A drone's outer wing panel plugs into its centre wing by this part, which stays fixed in the panel and slides into the centre wing's carbon tube, 18 x 38 mm inside. Measured from the joint between panel and centre wing, the carbon tube starts 20 mm inboard, and a nylon rib carries its bore on to the joint; one M4 bolt comes in from above through that rib, 11 mm inboard, and draws the part up by a threaded insert in a nylon block glued inside it; nylon bushes keep metal off carbon and need at least 1.2 mm all round; and outboard, plywood webs are glued to its flanks in a wing 54 mm thick. It must carry the panel's whole bending moment, 110 N m at the highest flight load and 165 N m with the safety factor, and 80 are needed a year.

The moment bends the part upward, so it should be as tall as the carbon tube allows. A stock 6061-T6 tube of 15 x 35 x 1 leaves 1.5 mm all round for the bushes. It only needs sawing to 340 mm and one drilled hole.

That hole is 4.5 mm and goes through the top wall alone, where the bolt enters. It leaves a section of 725 mm³, so 165 N m gives 228 MPa, below the alloy's breaking strength of about 300. At 110 N m it is 152 MPa, well under yield.

The part reaches 160 mm into the centre wing, and 140 of them lie in the carbon tube. Over those 140 mm 165 N m becomes a pair of forces of at least 1.18 kN; half that length would double them on the bushes. The other 180 mm lie in the panel and give the webs a long glue joint.

CAD program (CadQuery, mm):

```python
"""Joiner."""

import cadquery as cq

CLEAR = {2.2: 2.5, 3: 3.4, 4: 4.5, 5: 5.5, 6: 6.6}
BREAK_X = 495
JOINER = (15, 35, 1)
JOINER_IN = 160
JOINER_OUT = 180
JOINER_BOLT_X = 484
FAR = 1200  # beyond any piece


bolt_hole = (
    cq.Workplane("XY", origin=(JOINER_BOLT_X - BREAK_X, 0, 0))
    .circle(CLEAR[4] / 2)
    .extrude(FAR)
)

joiner = (
    cq.Workplane("YZ", origin=(-JOINER_IN, 0, 0))
    .rect(*JOINER[:2])
    .rect(JOINER[0] - 2 * JOINER[2], JOINER[1] - 2 * JOINER[2])
    .extrude(JOINER_IN + JOINER_OUT)
    .cut(bolt_hole)
)

result = joiner
```
